This cover closes the top of a small robot's body, round the neck. It is white, visible and wiped clean. We make 10,000 robots a year, with one each.

Measure from the neck axis, at the height of the body covers' top edge. A neck collar 63 mm across turns through the deck. Two shoulder drums, 53 mm across, turn beneath it, with axes 51.5 mm to each side and 24 mm ahead; their tops are 0.7 mm below the datum. The deck hides them and must never rub.

Underneath is a fixed plate with its top 3.9 mm above the datum. It has two noses, 6 mm wide, 39 mm ahead of the axis and 33 mm behind it, with catching faces 4.7 mm below the datum. The deck presses straight down onto these. A hand may rest on it. Moulds can have side slides but no lifters.

A hand on the deck must reach the fixed plate and not the turning shoulders. So four short ribs stand inside it and rest on the plate, while the rim floats 1 mm above the drums.

White ABS, injection moulded with a 2.5 mm wall, needs no paint. The outline is about 156 mm wide, just enough to cover the tops of both drums, and domes up toward the neck. The neck hole is 64.2 mm at its narrowest, which leaves 0.6 mm round the collar.

Two tongues, 11 mm wide and 1.2 mm thick, reach down past the noses. Each has a window 6.4 mm wide that drops over its nose, so no screw shows. The windows go right through, so a plain slide forms each, and nothing needs a lifter.

CAD program (CadQuery, mm):

```python
"""Chest deck. z points up and -y forward; the brief's datum, on the neck axis, lies at (0, -3, 135.7)."""

import math
import cadquery as cq

NECK_Y = -3
WALL = 2.5
DRAFT = 0.75
SNAP_PLAY = 0.2
PLATE = 2
DECK_Z = 136
DECK = ((135, -77.9, 77.9, -58.3, 44.2, 3, 1.72, -27, 0), (138, -77.5, 77.5, -58, 43.8, 3, 1.72, -27, 0.2), (141, -76, 76, -56.7, 42.8, 3, 1.72, -26, 0.6),
        (143.7, -71.5, 71.5, -53.5, 41, 2.9, 1.72, -24, 1.3), (145.5, -62, 62, -48, 37.5, 2.6, 1.8, -19, 2.2), (146.4, -46, 46, -40.5, 32, 2.3, 1.9, -10, 3.2),
        (146.8, -28, 28, -31, 25, 2, 2, -3, 4))  # these rows end with the y of the widest place and the slope, which rises rearward
NECK_R = 31.5
BRIDGE_Z = 138.1
BRIDGE_T = 3.5
BRIDGE_TOP = BRIDGE_Z - PLATE + BRIDGE_T
DECK_CLIPS, DECK_CATCH_Z = (-42, 30), 131


def tan(degrees):
    return math.tan(math.radians(degrees))


def rib(x, y, width, depth, tip, root):
    """A block that has these sizes at its tip, which points down, and grows toward its root."""
    length = root - tip
    grow = length * tan(DRAFT)
    plane = cq.Plane(origin=(x, y, root), xDir=(1, 0, 0), normal=(0, 0, -1))
    return cq.Workplane(plane).rect(width + 2 * grow, depth + 2 * grow).extrude(length, taper=DRAFT)


def outline(half, y0, y1, before, behind, mid):
    """A rounded outline, widest at y = mid."""
    edges, steps = [], 14
    for deep, power in ((y0 - mid, before), (y1 - mid, behind)):
        turns = [k * math.pi / 400 for k in range(401)]
        rise = [math.sin(t) ** (2 / power) if 0 < k < 400 else 0 for k, t in enumerate(turns)]
        fine = [cq.Vector(half * math.copysign(abs(math.cos(t)) ** (2 / power), math.cos(t)), mid + deep * r, 0) for t, r in zip(turns, rise)]
        run = [0]
        for a, b in zip(fine, fine[1:]):
            run.append(run[-1] + (b - a).Length)
        points = [fine[0]]
        for k in range(1, steps):
            s = run[-1] * k / steps
            i = sum(r <= s for r in run) - 1
            points.append(fine[i] + (fine[i + 1] - fine[i]) * ((s - run[i]) / (run[i + 1] - run[i])))
        points.append(fine[-1])
        ways = [cq.Vector(0, math.copysign(run[-1] / steps, way * deep), 0) for way in (1, -1)]
        edges.append(cq.Edge.makeSpline(points, tangents=ways, parameters=list(range(len(points))), scale=False))
    return cq.Wire.assembleEdges(edges)


def even(rows, count):
    """Rows at even steps, on curves that pass through the given ones and never overshoot them."""
    steps = [math.hypot(b[0] - a[0], max(abs(v - u) for u, v in zip(a[1:5], b[1:5]))) for a, b in zip(rows, rows[1:])]
    rates = [[(v - u) / h for u, v in zip(a, b)] for a, b, h in zip(rows, rows[1:], steps)]
    slopes = [rates[0], *([2 * p * q / (p + q) if p * q > 0 else 0 for p, q in zip(a, b)] for a, b in zip(rates, rates[1:])), rates[-1]]
    out = []
    for i in range(count):
        s, k = i * sum(steps) / (count - 1), 0
        while k < len(steps) - 1 and s > steps[k]:
            s, k = s - steps[k], k + 1
        t, h = s / steps[k], steps[k]
        out.append([(1 + 2 * t) * (1 - t) ** 2 * a + t * (1 - t) ** 2 * h * p + t * t * (3 - 2 * t) * b + t * t * (t - 1) * h * q
                    for a, b, p, q in zip(rows[k], rows[k + 1], slopes[k], slopes[k + 1])])
    return out


def deck_form(wall=0):
    rows, wires = even(DECK, 15), []
    for k, (z, _, half, front, rear, before, behind, mid, slope) in enumerate(rows):
        a, b = rows[max(k - 1, 0)], rows[min(k + 1, len(rows) - 1)]
        turn = math.atan2(a[2] - b[2], b[0] - a[0])
        inset, drop = wall * math.cos(turn), wall * math.sin(turn)
        place = cq.Location(cq.Vector(0, 0, z - drop), cq.Vector(1, 0, 0), slope)
        wires.append(outline(half - inset, front + inset, rear - inset, before, behind, mid).moved(place))
    return cq.Workplane(obj=cq.Solid.makeLoft(wires))


def neck_hole():
    tip_r, length = NECK_R + 0.6, 152 - 139
    return cq.Workplane(obj=cq.Solid.makeCone(tip_r + length * tan(DRAFT), tip_r, length, cq.Vector(0, NECK_Y, 152), cq.Vector(0, 0, -1)))


def deck_clip(y, root):
    return rib(0, y + math.copysign(0.75, y), 11, 1.2, DECK_CATCH_Z - 2.5, root)


def deck_window(y):
    return (
        cq.Workplane("XY", origin=(0, y + math.copysign(0.8, y), DECK_CATCH_Z - SNAP_PLAY))
        .box(6.4, 3, 3 + SNAP_PLAY, centered=(True, True, False))
    )


hollow = deck_form(WALL)
for y in DECK_CLIPS:
    hollow = hollow.cut(deck_clip(y, 150))
for x, y in ((36, -32), (35.5, -6)):
    for s in (1, -1):
        hollow = hollow.cut(rib(s * x, y, 1.1, 7, BRIDGE_TOP, 150))

above = cq.Workplane("XY", origin=(0, 0, DECK_Z)).box(200, 200, 20, centered=(True, True, False))
deck = deck_form().intersect(above).cut(hollow)
for y in DECK_CLIPS:
    deck = deck.union(deck_clip(y, DECK_Z))
deck = deck.cut(neck_hole())
for y in DECK_CLIPS:
    deck = deck.cut(deck_window(y))

result = deck
```
